Subject: the link between a painting robot's elbow joint and its rolling forearm. The two axes cross at right angles; that point is the origin, with x along the forearm and y toward the upper arm.

**Elbow reducer:** output face at y = 60, 86 across, twelve M6 threads on a 66 circle and a 4 mm dowel hole. Its 102 body begins at y = 64. A seal, 126 x 133 x 4, runs on its flange between y = 73 and 80. The flange's twelve M5 screw heads, on a 114 circle, reach y = 68. The upper arm begins at y = 80.

**Forearm reducer:** seats at x = 155, body 86, twelve M3 on a 94 circle. The motor behind it, 84 across, reaches back to x = 50.

Wires come through the elbow axis in an 18 mm tube held by a 24 mm collar, and must be reachable for plugging. Peak torques are 335 N m at the elbow and 74 at the forearm. Purged inside, solvent mist outside. Volume is 300.

Two barrels that meet at a right angle, hollow and airtight, are a natural cored casting. I use A356, sand cast for 300 a year, and mill the joint faces.

Both barrels are 140 across with 6 mm walls. Toward the forearm the barrel steps down to 116, which still takes the 86 seat. That collar sees 335,000 / 54,200 = 6 MPa.

I cut the outer corner off at 45°. The opening shows both barrels at once, so wires, plugs and the motor's back can all be reached. A domed cap on a gasket closes it, held by six M4 screws.

A stepped skirt covers the elbow reducer's flange and holds the seal. Its floor is an 8 mm web with the twelve M6 screws and the collar's 24 mm hole. With preload kept to 10 kN for the aluminium, friction carries 12 × 10 kN × 0.15 × 33 mm = 594 N m. A pressed pin only clocks the link.

Outside there are two M5 threads for hose clips and a lug with an M6 thread.

The model, in build123d:

```python
"""Elbow."""

import math
from collections import namedtuple
from functools import cache
from build123d import *

WAYS = {"+x": ((1, 0, 0), (0, 1, 0)), "-x": ((-1, 0, 0), (0, -1, 0)), "+y": ((0, 1, 0), (-1, 0, 0)),
        "-y": ((0, -1, 0), (1, 0, 0)), "+z": ((0, 0, 1), (1, 0, 0)), "-z": ((0, 0, -1), (1, 0, 0))}
PURGE_D, OUTLET_D, MONITOR_D = 9.73, 16, 20  # ports G1/8, M16 x 1.5 and M20 x 1.5
PITCH = {3: 0.5, 4: 0.7, 5: 0.8, 6: 1, 8: 1.25, 10: 1.5, 12: 1.75, PURGE_D: 0.907, OUTLET_D: 1.5, MONITOR_D: 1.5}
CLEAR = {3: 3.4, 4: 4.5, 5: 5.5, 6: 6.6, 8: 9, 12: 13.5}
TAP_DRILL = {3: 2.5, 4: 3.3, 5: 4.2, 6: 5, 8: 6.8, 10: 8.5, 12: 10.2, PURGE_D: 8.8, OUTLET_D: 14.5, MONITOR_D: 18.5}
RUN_OUT = 2  # pitches of drilled hole under a blind thread
LEAD_IN = 0.5
SLOT_PLAY = 1  # a dowel that only clocks a piece stands in a slot that is this much longer than wide
CENTRE = ((0, 0),)
Holes = namedtuple("Holes", "kind d face spots depth")
Seat = namedtuple("Seat", "face steps")  # a stepped bore: (diameter, depth), widest first


def facing(way, x=0, y=0, z=0):
    """The face through a point that looks along an axis."""
    return Plane((x, y, z), x_dir=WAYS[way][1], z_dir=WAYS[way][0])


def polar(radius, angle, x=0, y=0):
    return x + radius * math.cos(math.radians(angle)), y + radius * math.sin(math.radians(angle))


def circle_of(count, across, start=0):
    return tuple(polar(across / 2, start + k * 360 / count) for k in range(count))


def grid_of(xs, ys):
    return tuple((x, y) for x in xs for y in ys)


def both_sides(*spots):
    return tuple(dict.fromkeys((side * x, y) for x, y in spots for side in (1, -1)))


def top_of(spots):
    """The place for a dowel at the top of a circle of screws."""
    return ((0, math.hypot(*spots[0])),)


def zero_groove(face, spot):
    """One of a pair across a joint's seam: a 4 mm gauge lies in both only at the axis's zero"""
    return Holes("groove", 4, face, (spot,), 7)


def earth_seat(face, spots=CENTRE):
    """The bright top of a cast pad for an earth screw, which fastens nothing else"""
    return Holes("flat", 12, face.offset(2), spots, 2)


def earth_holes(face, through):
    """Such a pad, tapped from the machined side of its wall."""
    return {"earth seat": earth_seat(face), "earth": Holes("tapped", 4, -face.offset(-through), CENTRE, through + 2)}


FOREARM_Y = -22  # the forearm's axis beside the robot's upright first axis
GAP = 1  # between links
GASKET_T = 1
STOCK = 3  # left in cored bores and on ledges for machining
SPOT_FACE = 1.5  # left under screw heads
EARTH_PAD = 1.5  # above the cast face
Unit = namedtuple("Unit", "flange flange_t spots screw body depth out out_d out_spots out_screw track seal")  # track: over the hard sleeve on the flange's rim
ELBOW_UNIT = Unit(125, 7, circle_of(12, 114, 15), 5, 102, 24, 20, 86, circle_of(12, 66, 15), 6, 126, 133)
WRIST_UNIT = Unit(94, 8, circle_of(12, 84, 15), 3, 74, 25.5, 19, 62, circle_of(8, 42, 22.5), 4, 95, 101)
FOREARM_UNIT = WRIST_UNIT._replace(flange=101, spots=circle_of(12, 94, 15), body=86, track=102, seal=108)  # its seat lets the motor pack through
SEAL_W = 4
WEB = 8  # wall of a link under the output screws
DIAMOND_D = 4
DIAMOND_DEPTH = 5.5
LINER_COLLAR_D = 24
LINER_FLANGE = 32
LINER_FLANGE_T = 2
ARM_IN = 58
A3_GAUGE_R = 70.5
Cap = namedtuple("Cap", "r wall spots screw sink boss seat")  # a domed cap, and the wall of the housing under it
ELBOW_CAP = Cap(70, 6, both_sides((62, 0), (42, 64), (42, -64)), 4, 8, 6, 8)
CAP_BOSS_L = 11
ELBOW_FACE = Plane((0, 0, 0), x_dir=(0, 0, 1), z_dir=(-1, -1, 0)).offset(-GASKET_T / 2)
A3_SEAT, A4_SEAT = ARM_IN - FOREARM_Y, 155
STEP_FROM, STEP_TO, COLLAR_R = 88, 110, 58
LUG_AT, LUG_D, LUG_Z = (10, 10), 20, -81
ELBOW_WEB = A3_SEAT - ELBOW_UNIT.out - WEB
A4_FACE = facing("+x", x=A4_SEAT)


def skirt(unit, face):
    """The steps in a link that covers a unit's flange, centres on its output and holds the liner."""
    return Seat(face, ((unit.seal, SEAL_W), (unit.track + 2, unit.flange_t + unit.screw), (unit.body + 2, unit.out - GAP - 2), (unit.out_d, unit.out - GAP),
                       (LINER_FLANGE + 0.5, unit.out - GAP + LINER_FLANGE_T)))


def output_holes(unit, face):
    floor = face.offset(GAP - unit.out)
    return {"output": Holes("plain", CLEAR[unit.out_screw], floor, unit.out_spots, WEB + SPOT_FACE), "liner": Holes("reamed", LINER_COLLAR_D, floor, CENTRE, WEB + SPOT_FACE),
            "dowel": Holes("reamed", DIAMOND_D, floor, top_of(unit.out_spots), DIAMOND_DEPTH)}


ELBOW_SKIRT = skirt(ELBOW_UNIT, facing("+y", y=A3_SEAT - GAP))
ELBOW_SEAT = Seat(A4_FACE, ((FOREARM_UNIT.body, 15),))
ELBOW_EARTH = facing("-y", -38, ELBOW_WEB - SPOT_FACE - EARTH_PAD, 28)
ELBOW_HOLES = {
    **output_holes(ELBOW_UNIT, ELBOW_SKIRT.face),
    "output screw seat": Holes("flat", 11, facing("-y", y=ELBOW_WEB - 2), ELBOW_UNIT.out_spots, 2),
    "bracket": Holes("tapped", 4, facing("+y", y=ELBOW_WEB + WEB), both_sides((22.2, 0)), WEB + SPOT_FACE),
    "reducer": Holes("blind", 3, A4_FACE, FOREARM_UNIT.spots, 9),
    "A3 zero groove": zero_groove(ELBOW_SKIRT.face, (A3_GAUGE_R, 0)),
    "A4 zero groove": zero_groove(A4_FACE, (COLLAR_R, 0)),
    **earth_holes(ELBOW_EARTH, WEB + 2 + SPOT_FACE + EARTH_PAD),
    "clip screw seat": Holes("flat", 12, facing("-y", x=80, y=-ELBOW_CAP.r), grid_of((0,), (-12, 12)), 2.5),
    "hose clip": Holes("blind", 5, facing("-y", x=80, y=2.5 - ELBOW_CAP.r), grid_of((0,), (-12, 12)), 7.5),
    "lug": Holes("blind", 6, facing("-z", *LUG_AT, LUG_Z), CENTRE, 9),
    "cap": Holes("blind", 4, ELBOW_FACE, ELBOW_CAP.spots, 8.5)}


def rod(face, d, start, end, spot=(0, 0)):
    """A round bar square to a face, between two heights above it."""
    return Solid.make_cylinder(d / 2, end - start, Plane(face.from_local_coords((*spot, start)), x_dir=face.x_dir, z_dir=face.z_dir))


def slab(sketch, face, start, end):
    """A sketch laid on a face and drawn out between two heights above it."""
    return Solid.extrude(sketch.face().moved(face.offset(start).location), face.z_dir * (end - start))


def spun(face, corners):
    """A solid of revolution about a face's normal, from corners (radius, height)."""
    with BuildPart() as solid:
        with BuildSketch(Plane.XZ):
            with BuildLine():
                Polyline((0, corners[0][1]), *corners, (0, corners[-1][1]), close=True)
            make_face()
        revolve(axis=Axis.Z)
    return solid.part.moved(face.location)


def bore(*seats):
    """Cuts stepped bores, with a lead-in at the mouth, from the piece being built."""
    for face, steps in seats:
        tops = [0, *(depth for _, depth in steps)]
        corners = [(d / 2, -z) for (d, depth), top in zip(steps, tops) for z in (top, depth)]
        mouth = corners[0][0]
        add(spun(face, [(mouth + LEAD_IN + 1, 1), (mouth, -LEAD_IN), *corners[1:]]), mode=Mode.SUBTRACT)


def dowel_slot(width, spot):
    with BuildSketch() as outline:
        with Locations(spot):
            SlotCenterToCenter(SLOT_PLAY, width, rotation=math.degrees(math.atan2(spot[1], spot[0])))
    return outline.sketch


def drill(patterns):
    """Cuts hole patterns from the piece being built."""
    for kind, d, face, spots, depth in patterns.values():
        if kind == "slot":
            add([slab(dowel_slot(d, spot), face, -depth, 0) for spot in spots], mode=Mode.SUBTRACT)
            continue
        corners = [(d / 2, 0), (d / 2, -depth)]
        if kind == "blind":
            corners += [(TAP_DRILL[d] / 2, -depth), (TAP_DRILL[d] / 2, -depth - RUN_OUT * PITCH[d])]
        if kind == "coned":
            corners[1:] = [(d / 2, -depth - 0.5), (d / 2 - 0.1, -depth - 0.5), (0.1, -depth - 0.4 - 0.3 * d)]
        hole = spun(Plane.XY, corners)
        with Locations(*[face.location * Pos(spot) for spot in spots]):
            add(hole, mode=Mode.SUBTRACT)


def knee(first, second, cut):
    """Two barrels that meet in a mitre, less the outer corner beyond the slanted face."""
    mitre = Plane(cut.origin, z_dir=cut.y_dir)
    with BuildPart() as bend:
        for barrel in (first, second):
            side = Keep.TOP if (barrel.center() - cut.origin).dot(cut.y_dir) > 0 else Keep.BOTTOM
            add(barrel.solid().split(mitre, side).split(cut, Keep.BOTTOM))
    return bend.part


def cap_bosses(cap, face):
    return [rod(face, 2 * cap.boss, -CAP_BOSS_L - 2 * (cap.screw - 3), 1, spot) for spot in cap.spots]


def bosses(holes, d, depth):
    """Metal behind a wall for its threads."""
    return [rod(holes.face, d, -depth, 0, spot) for spot in holes.spots]


def earth_pads(holes):
    seat = holes["earth seat"]
    return bosses(seat, seat.d - 1, 7)


def necked(start, wide, leave, narrow, arrive, end):
    """A barrel along x that steps down from one radius to another through a rounded shoulder."""
    with BuildPart() as barrel:
        with BuildSketch():
            with BuildLine():
                Polyline((arrive, narrow), (end, narrow), (end, 0), (start, 0), (start, wide), (leave, wide))
                middle = ((leave + arrive) / 2, (wide + narrow) / 2)
                TangentArc((leave, wide), middle, tangent=(arrive - leave, 0))
                TangentArc((arrive, narrow), middle, tangent=(leave - arrive, 0))
            make_face()
        revolve(axis=Axis.X)
    return barrel.part


@cache
def elbow_skin():
    r = ELBOW_CAP.r
    with BuildPart() as skin:
        add(knee(necked(-5, r, STEP_FROM, COLLAR_R, STEP_TO, A4_SEAT), rod(facing("+y"), 2 * r, -5, A3_SEAT - GAP), ELBOW_FACE))
        add(spun(facing("+z", *LUG_AT), [(LUG_D / 2, LUG_Z), (LUG_D / 2 + 3, 5 - r)]))
    return skin.part


@cache
def elbow_room():
    r, wall = ELBOW_CAP[:2]
    with BuildPart() as room:
        add(knee(necked(-5, r - wall, STEP_FROM - 1, COLLAR_R - wall, STEP_TO - 3, A4_SEAT - 14), rod(facing("+y"), 2 * (r - wall), -5, A3_SEAT), ELBOW_FACE))
        add(rod(facing("+y"), 2 * r, ELBOW_WEB - SPOT_FACE, A3_SEAT + 1), mode=Mode.SUBTRACT)
        add(rod(A4_FACE, FOREARM_UNIT.body - 2 * STOCK, -16, 0))
        add(cap_bosses(ELBOW_CAP, ELBOW_FACE) + bosses(ELBOW_HOLES["hose clip"], 14, 12) + earth_pads(ELBOW_HOLES), mode=Mode.SUBTRACT)
    return room.part


with BuildPart() as elbow:
    add(elbow_skin())
    add(elbow_room(), mode=Mode.SUBTRACT)
    bore(ELBOW_SKIRT, ELBOW_SEAT)
    drill(ELBOW_HOLES)

result = elbow.part
```
